This part carries a whole servomotor on its machine and holds the shaft's front bearing, which takes 804 N radially; 33.6 N m of reaction torque also passes through it. From the mounting face, the machine asks for a 90 mm square flange, a pilot 80 j6 standing 3 mm forward and four 6.6 mm holes on a 100 mm circle on the diagonals; the housing starts 9 mm behind, with an 83 mm bore, an O-ring joint, a 3 mm dowel at 148° and four M4 threads on a 94 mm circle from 32°; the bearing, 47 x 14 mm, lies from 11.5 to 25.5 mm and must slide, pushed by a wave spring that needs 2 mm in front of it. An optional 20 x 47 x 7 mm lip seal must fit behind the shaft's shoulder at 0 mm, the stator's resin begins at 15 mm round a 65.2 mm bore, and 1,200 are needed a year in wet workshops.

Flange, spigot and a deep bearing hub in one piece would waste much metal if milled from solid, and 1,200 a year pays for a simple permanent mould. So it is gravity die cast in A356, and every seat is turned afterwards.

The hub reaches back inside the stator's bore. It is 56 mm across at its end, which leaves 4.5 mm round the bearing. A cast pocket with 3° of draft surrounds it, and a ring groove in the pilot brings the section there from 11 to 8.5 mm.

A 2 mm lip at 7.5 mm parts two 47 mm seats: the spring and bearing lie behind it, the optional seal in front. The seal then fits between 0.5 and 7.5 mm, wholly behind the shoulder.

The M4 heads sink 4.2 mm, below the mounting face, so the motor stays closed when it is unbolted. The spigot carries a 1.2 mm deep O-ring groove.

The model, in build123d:

```python
"""Front shield."""

import math
from build123d import *

FRAME = 90
FLANGE_T, FLANGE_CORNER_D = 9, 113
EDGE = 0.3  # broken edges
LEAD = 0.5  # lead-in chamfers
SPIGOT_PLAY = 0.08  # H8/f7
CLEAR = {2: 2.2, 2.5: 2.7, 3: 3.4, 4: 4.5}
DRILL_POINT = 140
PILOT_D, PILOT_H = 80, 3
MOUNT_PCD, MOUNT_D = 100, 6.6
RING_D0, RING_D1, RING_DEPTH = 56, 72, 2.5  # cast ring groove in the pilot's face
REBATE_W, REBATE_DEPTH = 4.5, 0.5  # step along the flange's top edge
SEAL_SEAT_D, LIP_S, LIP_T, LIP_D = 47, 7.5, 2, 35  # the optional shaft seal, DIN 3760 20 x 47 x 7, sits wholly behind the shaft's shoulder
TIE_M = 4
TIE_PCD = 94
TIE_ANGLE = 32
TIE_SINK_D = 8
TIE_SINK = 4.2
DOWEL_ANGLE = 180 - TIE_ANGLE
DOWEL_CLEAR = 3.2
DOWEL_CLEAR_L = 3.5
STATOR_BORE = 83
GLAND_W = 2
GLAND_DEPTH = 1.2
FRONT_BEARING = (20, 47, 14, 28.6)
FRONT_BEARING_S = LIP_S + LIP_T + 2
SEAT_FIT = 0.01  # k5 on the shaft, H6 in the shields
DRAFT = 3
CAST_FILLET = 1.5
FRONT_SPIGOT_L, FRONT_HUB_D, FRONT_HUB_S, POCKET_D, POCKET_S = 5.5, 56, FRONT_BEARING_S + FRONT_BEARING[2], 73, 8


def slope(angle):
    return math.tan(math.radians(angle))


def polar(r, angle, z=0.0):
    return Vector(r * math.cos(math.radians(angle)), r * math.sin(math.radians(angle)), z)


def half_section(points, rounds=()):
    """A section to revolve about z, from (diameter, z) corners; rounds: (index of a corner, radius)."""
    with BuildSketch() as section:
        Polygon(*[(d / 2, z) for d, z in points], align=None)
        for index, radius in rounds:
            fillet(section.vertices().sort_by_distance((points[index][0] / 2, points[index][1], 0))[0], radius)
    return Plane.XZ * section.sketch


def frame_outline(corner_d):
    """The square frame with its corners cut to a circle."""
    with BuildSketch() as outline:
        Rectangle(FRAME, FRAME)
        Circle(corner_d / 2, mode=Mode.INTERSECT)
    return outline.sketch


def drilled_hole(d, depth):
    """A blind hole that runs from z = 0 to -z, and ends in the drill's point."""
    with BuildPart() as hole:
        revolve(half_section([(0, 0), (d, 0), (d, -depth), (0, -depth - d / 2 / slope(DRILL_POINT / 2))]), Axis.Z)
    return hole.part


def gland(d, z):
    """Corners of an O-ring's groove round a spigot that fits the bore d, toward +z."""
    spigot, root = d - SPIGOT_PLAY, d - 2 * GLAND_DEPTH
    return [(spigot, z - GLAND_W / 2), (root, z - GLAND_W / 2), (root, z + GLAND_W / 2), (spigot, z + GLAND_W / 2)]


FRONT_SEAT_D = FRONT_BEARING[1] + SEAT_FIT
FRONT_SPIGOT_D, FRONT_SPIGOT_S = STATOR_BORE - SPIGOT_PLAY, FLANGE_T + FRONT_SPIGOT_L
FRONT_GLAND_S = FLANGE_T + FRONT_SPIGOT_L / 2
FRONT_PILOT = [(PILOT_D - 2 * EDGE, -PILOT_H), (PILOT_D, EDGE - PILOT_H), (PILOT_D, 0)]
FRONT_SPIGOT = [(FRONT_SPIGOT_D, FLANGE_T), *gland(STATOR_BORE, FRONT_GLAND_S), (FRONT_SPIGOT_D, FRONT_SPIGOT_S - LEAD), (FRONT_SPIGOT_D - 2 * LEAD, FRONT_SPIGOT_S)]
FRONT_SEAT = [(FRONT_SEAT_D + 2 * LEAD, FRONT_HUB_S), (FRONT_SEAT_D, FRONT_HUB_S - LEAD), (FRONT_SEAT_D, LIP_S + LIP_T), (LIP_D, LIP_S + LIP_T)]
SEAL_SEAT = [(SEAL_SEAT_D + 2 * EDGE, -PILOT_H), (SEAL_SEAT_D, EDGE - PILOT_H), (SEAL_SEAT_D, LIP_S), (LIP_D, LIP_S)]


def front_hollows(stock=0.0):
    """The ring groove in the pilot and the pocket round the hub, as cast; stock runs them on past the machined faces."""
    lean = 2 * slope(DRAFT)
    floor, rise = RING_DEPTH - PILOT_H, FRONT_HUB_S - POCKET_S
    groove = [(RING_D0 - lean * stock, -PILOT_H - stock), (RING_D0 + lean * RING_DEPTH, floor), (RING_D1 - lean * RING_DEPTH, floor), (RING_D1 + lean * stock, -PILOT_H - stock)]
    pocket = [(FRONT_HUB_D - lean * stock, FRONT_HUB_S + stock), (FRONT_HUB_D + lean * rise, POCKET_S), (POCKET_D, POCKET_S), (POCKET_D + lean * (rise + stock), FRONT_HUB_S + stock)]
    return [half_section(groove, [(1, LEAD), (2, LEAD)]), half_section(pocket, [(1, CAST_FILLET), (2, CAST_FILLET)])]


with BuildPart() as shield:
    extrude(frame_outline(FLANGE_CORNER_D), amount=FLANGE_T)
    chamfer(shield.edges().group_by(Axis.Z)[0], EDGE)
    revolve(half_section([(0, -PILOT_H), *FRONT_PILOT, *FRONT_SPIGOT, (POCKET_D, FRONT_SPIGOT_S), (POCKET_D, FRONT_HUB_S), (0, FRONT_HUB_S)]), Axis.Z)
    revolve(half_section([(0, FRONT_HUB_S), *FRONT_SEAT, *SEAL_SEAT[::-1], (0, -PILOT_H)]), Axis.Z, mode=Mode.SUBTRACT)
    for hollow in front_hollows():
        revolve(hollow, Axis.Z, mode=Mode.SUBTRACT)
    with Locations((0, FRAME / 2, FLANGE_T)):
        Box(FRAME, 2 * REBATE_DEPTH, 2 * REBATE_W, mode=Mode.SUBTRACT)
    with Locations(Rot(180, 0, 0)):
        with PolarLocations(MOUNT_PCD / 2, 4, 45):
            Hole(MOUNT_D / 2)
        with PolarLocations(TIE_PCD / 2, 4, -TIE_ANGLE):
            CounterBoreHole(CLEAR[TIE_M] / 2, TIE_SINK_D / 2, TIE_SINK)
    with Locations(polar(TIE_PCD / 2, DOWEL_ANGLE, FLANGE_T)):
        add(drilled_hole(DOWEL_CLEAR, DOWEL_CLEAR_L), mode=Mode.SUBTRACT)

result = shield.part
```
